An oven door hangs on two lift-off hinges, and each needs a pin; that makes 1,000 a year. The door is lifted straight up to remove it.

Each hinge has two curled sheet-steel knuckles, one above the other, 10 mm outside and 5 mm in the bore. Measured from the hinge's middle, the lower one, on the cabinet, runs from 0.5 to 33 mm down. The upper one, on the door, runs from 0.5 to 33 mm up. The pin stays with the cabinet.

One hinge may have to carry the door's whole weight, 45 N. The sideways load on each upper knuckle is up to 40 N. The door is swung by hand many times a day in a laboratory, without regular oiling. The two hinges are 297 mm apart, and their curled bores won't line up perfectly.

The pin has to grip below, turn freely above, and carry the door between. I turn it from 9 mm bar of stainless 303, which cuts well and doesn't rust where a plated pin would wear through.

The lower half is 5.02 mm, and is pressed into the 5 mm bore. Plain, it can't be trusted to grip: a curled bore easily varies by 0.1 mm, five times that 0.02 mm. So it has a straight knurl, 10 mm long and 5.2 mm over its crests, which still bites by 0.1 mm in a 5.1 mm bore. The knurl starts 1 mm below the collar, to leave room for the wheel that rolls it. The upper half is 4.8 mm. Its 0.2 mm of play allows for curled bores that are slightly out of line. A collar 9 mm across and 1 mm thick fills the gap between the knuckles, so the door stands on a flat ring and steel edges don't rub. The collar is the bar's own skin.

Bending is greatest just above the collar: 40 N x 16 mm on a 4.8 mm section gives about 60 MPa.

The pin is 65 mm long and ends 0.5 mm inside each knuckle. Both ends taper over 1.5 mm, to start the press below and guide the door on above.

The model, in CadQuery:

```python
"""Hinge pin."""

import cadquery as cq

LEAF_HEIGHT = 66
PIN_D, PIN_LENGTH, COLLAR_D, COLLAR_T = 5, LEAF_HEIGHT - 1, 9, 1
PIN_TIGHT, PIN_RUNNING, PIN_LEAD = PIN_D + 0.02, PIN_D - 0.2, (0.5, 1.5)
KNURL_D, KNURL_LENGTH, KNURL_GAP, KNURL_RIDGES = 5.2, 10, 1, 40  # over the crests; the gap below the collar is for the wheel


def make_hinge_pin():
    """Knurled, and pressed into the lower knuckle; the upper knuckle turns on it and stands on its collar."""
    tight, running, end, collar = PIN_TIGHT / 2, PIN_RUNNING / 2, PIN_LENGTH / 2, COLLAR_T / 2
    drop, lead = PIN_LEAD
    # Each ridge is the outer corner of a square bar that is sunk in the pin
    ridge = KNURL_D - PIN_TIGHT
    knurl = (
        cq.Workplane("XY")
        .workplane(offset=-collar - KNURL_GAP - KNURL_LENGTH)
        .polarArray(KNURL_D / 2 - ridge, 0, 360, KNURL_RIDGES)
        .polygon(4, 2 * ridge)
        .extrude(KNURL_LENGTH)
    )
    return (
        cq.Workplane("XZ")
        .polyline([
            (0, -end), (tight - drop, -end), (tight, lead - end), (tight, -collar),
            (COLLAR_D / 2, -collar), (COLLAR_D / 2, collar),
            (running, collar), (running, end - lead), (running - drop, end), (0, end),
        ])
        .close()
        .revolve(360, (0, 0, 0), (0, 1, 0))
        .union(knurl)
    )


result = make_hinge_pin()
```
